The operator rolls a puppet controller's wrist with the thumb, and this is the piece that the thumb pushes. It sits on the hand's round neck, 10.96 mm across and 6 mm long, and must not turn on it.

Take the neck's axis and mid-length as datum. Two cross holes of 2.6 mm lead through the neck to the spindle inside it. They lie 0.5 mm above mid-length, 45° to each side of the direction in which the thumb piece points. One screw must reach the spindle's surface at 4 mm radius, the other the sensor's shaft at 0.8 mm.

A fixed skirt of 19 mm bore surrounds the neck. Its two edges stop the thumb piece 80° each way and are set for a width of 4 mm. The thumb pushes with up to 10 N, 36 mm from the axis. Two a year, one for each hand.

Thumb force and stop force lie in one plane, so a flat piece is enough: a hub with one arm, profiled from 6061-T6 plate and 6 mm thick to match the neck.

The hub is 17 mm across, which leaves 1 mm to the skirt all round. Its 11 mm bore slides on the neck. Two M2.5 threads line up with the neck's holes, and the screws through them lock hub, neck and spindle together.

The arm is 4 mm wide, as the stops require, and reaches 36 mm. At the hub the thumb bends it by 10 N x 27.5 mm, and the section modulus is 6 x 4² / 6 = 16 mm³, so the stress is 17 MPa. Fillets of 1.6 mm ease the corner there. The last 6 mm taper to 1.2 mm.

The outline and the holes are symmetrical about the arm, so turning the piece half round fits it to the other hand.

The part in CadQuery (millimetres):

```python
"""Paddle."""

import cadquery as cq

LINK_AT = 20
SHAFT_SCREW_AT = 22.5
LINK_SCREW = 2.5
PADDLE_T, PADDLE_HUB, PADDLE_L, PADDLE_W = 6, 17, 36, 4
NECK_D = 11
NECK_SCREW_WAYS = 225, 135

half, knee = PADDLE_W / 2, PADDLE_L - 6
arm = (
    cq.Workplane("XY")
    .polyline([(0, half), (-knee, half), (-PADDLE_L, 0.6), (-PADDLE_L, -0.6), (-knee, -half), (0, -half)])
    .close()
    .extrude(PADDLE_T / 2, both=True)
)
paddle = (
    cq.Workplane("XY")
    .circle(PADDLE_HUB / 2)
    .extrude(PADDLE_T / 2, both=True)
    .union(arm)
    .edges("|Z")
    .edges(cq.selectors.BoxSelector((-PADDLE_HUB / 2, -half - 1, -1), (-NECK_D / 2, half + 1, 1)))
    .fillet(1.6)
    .cut(cq.Workplane("XY").circle(NECK_D / 2).extrude(PADDLE_T, both=True))
)

# A set screw's hole, from the surface into the bore
screw = (
    cq.Workplane("YZ", origin=(0, 0, PADDLE_T / 2 - (SHAFT_SCREW_AT - LINK_AT)))
    .circle(LINK_SCREW / 2)
    .extrude(PADDLE_HUB / 2 + 0.1)
)
for way in NECK_SCREW_WAYS:
    paddle = paddle.cut(screw.rotate((0, 0, 0), (0, 0, 1), way))

result = paddle
```
